- Joins a robot gripper to the wrist. It carries 3 kg of payload, 300 N along the axis and 4.75 N m across it.
- Datum: the robot's flange face, with heights toward the gripper.
- Wrist: ISO 9409-1-50-4-M6, so four M6 threads on a 50 mm circle, a 31.5 mm centring recess, and a 6 mm dowel on the same circle midway between two threads. The flange is 63 mm across, with 5 mm free behind its face.
- Gripper's base ring: 66 mm bore, 75 mm outside, lower face at 2 mm. It has six radial 2.9 mm holes, 60° apart, at 6.5 mm.
- The ring also has a 2 mm keying hole, 35.5 mm from the axis and opposite the wrist dowel. The radial holes nearest to it are 30° to either side.
- A cover closes the ring's bore at 9.2 mm.
- Dry indoor use, with frequent changes between robots. 500 a year.

Two round interfaces back to back make this a turned part. I use 6061, since every gram here comes off the payload. The wrist side is a 63.5 mm recess, 2.5 mm deep, with the 31.5 mm spigot standing inside it. The spigot ends level with the rim, so the gripper can stand flat on a bench.

The other side is a shallow cup. Its 65.92 mm outside fits the ring with 0.08 mm of play, and its 4.5 mm wall gives the six M2.5 radial screws their thread. The floor is 4 mm thick over the flange. The M6 heads sit in 10.5 mm counterbores that cut into the cup's wall. With 4.7 mm from floor to rim, they must be low-head screws to stay under the cover.

A 2 mm dowel in the foot lets the gripper go on one way only, so its fingers keep their angle to the wrist.

The part in OpenSCAD (millimetres):

```openscad
// Coupling. z points toward the gripper from the rim, so the robot's flange face lies at z = 2.5.

$fn = 192;

LEAD_IN = 0.3;
CLEAR = 6.6;  // M6 clearance hole
BASE_D = 75;
FOOT_TOP = 4.5;
SEAM = 0.4;
RADIAL_D = 2.5;
RADIAL_Z = 9;
RADIAL_ANGLES = [0:60:300];
WRIST_PCD = 50;
WRIST_SPIGOT_D = 31.5;
WRIST_DOWEL_D = 6;
WRIST_RECESS_D = 63.5;
WRIST_RECESS = 2.5;
WRIST_HEAD_D = 10.5;
COUPLING_FLOOR = 6.5;
COUPLING_TOP = 11.2;
COUPLING_BORE = 57;
COUPLING_PLAY = 0.08;
KEY_DOWEL_D = 2;
KEY_AT = [0, -35.5];
RING_BORE = 66;
WRIST_ANGLES = [45:90:315];

spigot = RING_BORE - COUPLING_PLAY;
spigot_chamfer = 0.5;
eps = 0.01;

module body() {
    rotate_extrude()
        polygon([
            [0, 0],
            [BASE_D / 2 - SEAM, 0],
            [BASE_D / 2, SEAM],
            [BASE_D / 2, FOOT_TOP - SEAM],
            [BASE_D / 2 - SEAM, FOOT_TOP],
            [spigot / 2, FOOT_TOP],
            [spigot / 2, COUPLING_TOP - spigot_chamfer],
            [spigot / 2 - spigot_chamfer, COUPLING_TOP],
            [COUPLING_BORE / 2 + LEAD_IN, COUPLING_TOP],
            [COUPLING_BORE / 2, COUPLING_TOP - LEAD_IN],
            [COUPLING_BORE / 2, COUPLING_FLOOR],
            [0, COUPLING_FLOOR]
        ]);
}

// Ring-shaped recess around the wrist spigot, with the spigot's lead-in
module wrist_recess() {
    rotate_extrude()
        polygon([
            [WRIST_SPIGOT_D / 2 - LEAD_IN - eps, -eps],
            [WRIST_RECESS_D / 2, -eps],
            [WRIST_RECESS_D / 2, WRIST_RECESS],
            [WRIST_SPIGOT_D / 2, WRIST_RECESS],
            [WRIST_SPIGOT_D / 2, LEAD_IN]
        ]);
}

module wrist_hole() {
    translate([0, 0, -eps])
        cylinder(d = CLEAR, h = COUPLING_TOP + 2 * eps);
    translate([0, 0, COUPLING_FLOOR])
        cylinder(d = WRIST_HEAD_D, h = COUPLING_TOP - COUPLING_FLOOR + eps);
}

module radial_hole() {
    translate([COUPLING_BORE / 2 - 0.5, 0, RADIAL_Z])
        rotate([0, 90, 0])
            cylinder(d = RADIAL_D, h = (spigot - COUPLING_BORE) / 2 + 0.5 + eps);
}

difference() {
    body();
    wrist_recess();
    for (angle = WRIST_ANGLES)
        rotate([0, 0, angle])
            translate([WRIST_PCD / 2, 0, 0])
                wrist_hole();
    translate([0, WRIST_PCD / 2, -eps])
        cylinder(d = WRIST_DOWEL_D, h = COUPLING_FLOOR + 2 * eps);
    translate([KEY_AT[0], KEY_AT[1], -eps])
        cylinder(d = KEY_DOWEL_D, h = FOOT_TOP + 2 * eps);
    for (angle = RADIAL_ANGLES)
        rotate([0, 0, angle])
            radial_hole();
}
```
